Four swinging blades of a robotic mower need a rotor that turns at 3000 rpm with up to 0.3 N m; each mower has two, which makes 100,000 a year. About the axis and above the blades' plane, it is screwed up against a hub flange of 38 mm diameter at 13 mm height, with three M4 screws at 14 mm radius round an 18 mm boss. The blades, 38 x 19 x 0.7 mm, pivot at 73 mm radius on M4 shoulder screws, pull outward with 25 N each and must be able to swing back when they strike a stone; a fixed shield stands at 103 mm radius. Grass, sap, water and grit are constant, and the owner changes the blades.

Stones and repeated blade changes set the tone here. I mould the disc in glass-filled nylon PA6-GF30: stiff, light to stop, and free of rust.

It is 164 mm across, so the blades stick out 16.5 mm beyond it and the rest of each lies under cover. The middle is dished upward by 8 mm. That reaches the hub's flange, keeps the three screw heads above the blades and stiffens a wall only 3 mm thick. A lip 5 mm high round the rim adds stiffness where the blades pull.

Threads cut in nylon would wear out with the blade changes, so each pivot has a boss for a brass M4 insert set with heat. The hole is 5.6 mm and the boss 11.8 mm, which leaves 3.1 mm of wall round the insert against the blade's 25 N. The four bosses are evenly spaced and keep the disc in balance.

The part in build123d (millimetres):

```python
"""Cutting disc, about its axis with z up; the blades' plane lies at z = 70."""

from math import cos, radians, sin, tan
from build123d import *

CUT_HIGH = 70
DISC_R = 82
DISC_Z = 80
BLADES = 4
BLADE_CIRCLE = 73
DISC_SCREW_R = 14
HUB_BOSS_D = 18
INSERT_HOLE, INSERT_LENGTH = 5.6, 6  # for a heat-set insert M4 with a knurl of 6.3
CUT = Mode.SUBTRACT
UP = (0, 0, 1)


def slope(angle):
    return tan(radians(angle))


def ring_of(count, radius, start=0):
    return [(radius * cos(radians(start + 360 * k / count)), radius * sin(radians(start + 360 * k / count))) for k in range(count)]


def post(at, d, length, draft=0, way=UP):
    """A round post, pin or bore of diameter d at its foot, which narrows by the draft."""
    plane = Plane(at, z_dir=way)
    return Solid.make_cone(d / 2, d / 2 - length * slope(draft), length, plane) if draft else Solid.make_cylinder(d / 2, length, plane)


def outline(corners):
    """A face in XY through corners (x, y) or (x, y, radius)."""
    path = []
    for before, here, after in zip(corners[-1:] + corners[:-1], corners, corners[1:] + corners[:1]):
        at, r = Vector(*here[:2]), here[2] if len(here) > 2 else 0
        back, on = (Vector(*before[:2]) - at).normalized(), (Vector(*after[:2]) - at).normalized()
        half = radians(back.get_angle(on)) / 2
        path.append([at + back * (r / tan(half)), at + (back + on).normalized() * (r / sin(half) - r), at + on * (r / tan(half))] if r else [at])
    edges = []
    for bend, following in zip(path, path[1:] + path[:1]):
        edges += [Edge.make_three_point_arc(*bend)] if len(bend) > 1 else []
        edges.append(Edge.make_line(bend[-1], following[0]))
    return Face(Wire(edges))


def turned(profile):
    """A body of revolution about z from the corners (radius, z[, corner radius]) of its section."""
    return Solid.revolve(Plane.XZ * outline(profile), 360, Axis.Z)


rim = CUT_HIGH + 2
with BuildPart() as disc:
    add(turned([(HUB_BOSS_D / 2 + 0.1, DISC_Z), (34, DISC_Z, 6), (58, rim, 9), (DISC_R, rim), (DISC_R - 0.1, rim + 5), (DISC_R - 2.2, rim + 5),
                (DISC_R - 2.4, rim + 3), (58.6, rim + 3, 6), (34.6, DISC_Z + 3, 9), (HUB_BOSS_D / 2 + 0.1, DISC_Z + 3)]))
    for x, y in ring_of(BLADES, BLADE_CIRCLE):
        add(post((x, y, rim + 1), 2 * INSERT_HOLE + 0.6, INSERT_LENGTH + 1.8, 1))
        add(post((x, y, rim), INSERT_HOLE, INSERT_LENGTH + 1.2), mode=CUT)
    with BuildSketch(Plane.XY.offset(DISC_Z)), PolarLocations(DISC_SCREW_R, 3, 60):
        Circle(2.25)
    extrude(amount=3, mode=CUT)

result = disc.part
```
